Two of these a year carry a tilting float on a clamp band. The datum is the float's pivot axis, which lies across the tube.

- The stainless band is a cylinder of 96.15 mm radius, with its axis 128.15 mm below the pivot. It is 30 mm wide along the tube, centred under the pivot. The part is fixed to it permanently.
- The float's fork has two cheeks, with inner faces 27 mm to each side of the mid-plane. One of these parts lies against each inner face.
- An M6 bolt passes through at the pivot, and an M6 locking bolt 22 mm straight below it. Locknuts, 10 mm across flats, sit on the inner side.
- The cheeks sweep a 32 mm radius about the pivot; the fixing must stay outside that sweep.
- A hand may push the float's top with 150 N, 366 mm from the pivot, in any direction. The pair shares this.
- Fresh water.

Bending along the tube governs. At the locking hole the pair carries 150 N × 0.388 m = 58 N m, or 29 N m each. A plate of 3.04 mm stainless, about 24 mm wide there and pierced by a 6.6 mm hole, sees about 105 MPa, half of the yield of 304.

The outline follows the load: a 10 mm radius round the pivot, widening to 26 mm at the foot. The foot lies 35 mm below the pivot, where this plate meets the round band, so its weld stays below the cheeks' 32 mm sweep. About 10 mm of metal remains under the locking hole.

It is a flat profile with two holes, so laser cutting makes it in one step. The foot is cut straight, because the plate stands square across the band's curve and meets it along a line parallel to the tube. Stainless 304 welds to the band and needs no paint.

The model, in CadQuery:

```python
"""Lug. It stands square on the band, with its lock hole under the pivot."""

from math import sqrt
import cadquery as cq

TUBE_D = 177
TUBE_R = TUBE_D / 2
M6_CLEAR = 6.6
BAND_T = 6.35
LINER_T, LINER_SQUEEZE = 1.5, 0.2
BAND_R = TUBE_R + LINER_T - LINER_SQUEEZE
BAND_OUTER_R = BAND_R + BAND_T
PIVOT_RISE = 32  # above the band, so that the cheeks pass the lugs' welds
PIVOT_R = BAND_OUTER_R + PIVOT_RISE
LOCK_R = 22  # from the pivot down to the lock bolts
FORK_T = 3.04
FORK_W = 60
FORK_LEN = 64
LUG_T, LUG_R, LUG_FOOT = 3.04, 10, 6
LUG_Y = FORK_W / 2 - FORK_T - LUG_T  # its inner face
LUG_H = PIVOT_R - sqrt(BAND_OUTER_R**2 - LUG_Y**2)

below_foot = (
    cq.Workplane("XY")
    .box(FORK_LEN, LUG_H, LUG_T, centered=(True, False, False))
    .translate((0, -2 * LUG_H, 0))
)

lug = (
    cq.Workplane("XY")
    .polyline([(-LUG_FOOT / 2, -LUG_H), (LUG_FOOT / 2, -LUG_H), (0, 0)])
    .close()
    .offset2D(LUG_R)
    .extrude(LUG_T)
    .cut(below_foot)
    .faces(">Z")
    .workplane(origin=(0, 0, 0))
    .pushPoints([(0, 0), (0, -LOCK_R)])
    .hole(M6_CLEAR)
)

result = lug
```
